The fixed half of a landing leg's quick joint, bonded into a drone's nylon hull.

- Datum: the joint face, z up along the leg, which leans 25° from vertical.
- Leg: a round nose 20.93 across enters 28 mm. Its end has a slot 3.2 wide that reaches down to z 16.5 and must straddle a cross pin, so the leg can't turn.
- A hand-turned union collar with an M30 × 1.5 inside thread pulls the leg's flange against the joint face. It needs thread up to z 11.
- Hull: mouth at z 12, bore 24.3 and 39 deep. Two grooves 3.3 wide, 28.6 across their floors, run up to z 20.5.
- Load: a landing on the tip of one skid, 90 N acting 101 mm to the side and 160 mm fore or aft: 17 N m.
- The leg comes off for every trip. Mud and spray. 160 a year.

Repeated fitting would wear a thread or bore in nylon, so the joint gets its own insert, turned from 6061 and anodised.

A 24 mm spigot, 26 mm long, is bonded in the hull. Below the hull's mouth it widens to the M30 × 1.5 thread, 12 mm long, and that shoulder passes the landing push into the hull. The bore is 21 mm, 0.07 over the leg's nose, with a chamfered mouth to find it.

A 3 mm hole is reamed across at z 18.5. The pin's underside is then at z 17, 0.5 above the slot's floor, so the flange seats before the pin does. A 28 mm pin sticks out 2 mm on each side and drops into the hull's grooves, which clocks the socket while the glue sets.

At the mouth, 17 N m on a 24/21 ring of 562 mm³ gives 30 MPa. Even if the pin's hole triples that, 6061-T6 is far from its yield of some 240.

The part in OpenSCAD (millimetres):

```openscad
// Leg socket.

$fn = 96;

SPIGOT_D = 24;
LEG_SOCKET_BORE = 21;
LEG_SOCKET_THREAD_L = 12;
LEG_SOCKET_L = 38;
LEG_PIN_D = 3;
LEG_PIN_Z = 18.5;
COLLAR_THREAD = 30;

// Revolves a closed outline of (diameter, place along the axis).
module turned(profile) {
    rotate_extrude()
        polygon([for (p = profile) [p[0] / 2, p[1]]]);
}

LEG_SOCKET_OUTLINE = [
    [COLLAR_THREAD - 2, 0],
    [COLLAR_THREAD, 1],
    [COLLAR_THREAD, LEG_SOCKET_THREAD_L - 1],
    [COLLAR_THREAD - 2, LEG_SOCKET_THREAD_L],
    [SPIGOT_D, LEG_SOCKET_THREAD_L],
    [SPIGOT_D, LEG_SOCKET_L - 1],
    [SPIGOT_D - 2, LEG_SOCKET_L]
];

module socket() {
    difference() {
        turned(concat(
            [[LEG_SOCKET_BORE, 0.8], [LEG_SOCKET_BORE + 1.6, 0]],
            LEG_SOCKET_OUTLINE,
            [[LEG_SOCKET_BORE, LEG_SOCKET_L]]
        ));
        translate([0, 0, LEG_PIN_Z])
            rotate([90, 0, 0])
                cylinder(d = LEG_PIN_D, h = 2 * SPIGOT_D, center = true);
    }
}

socket();
```
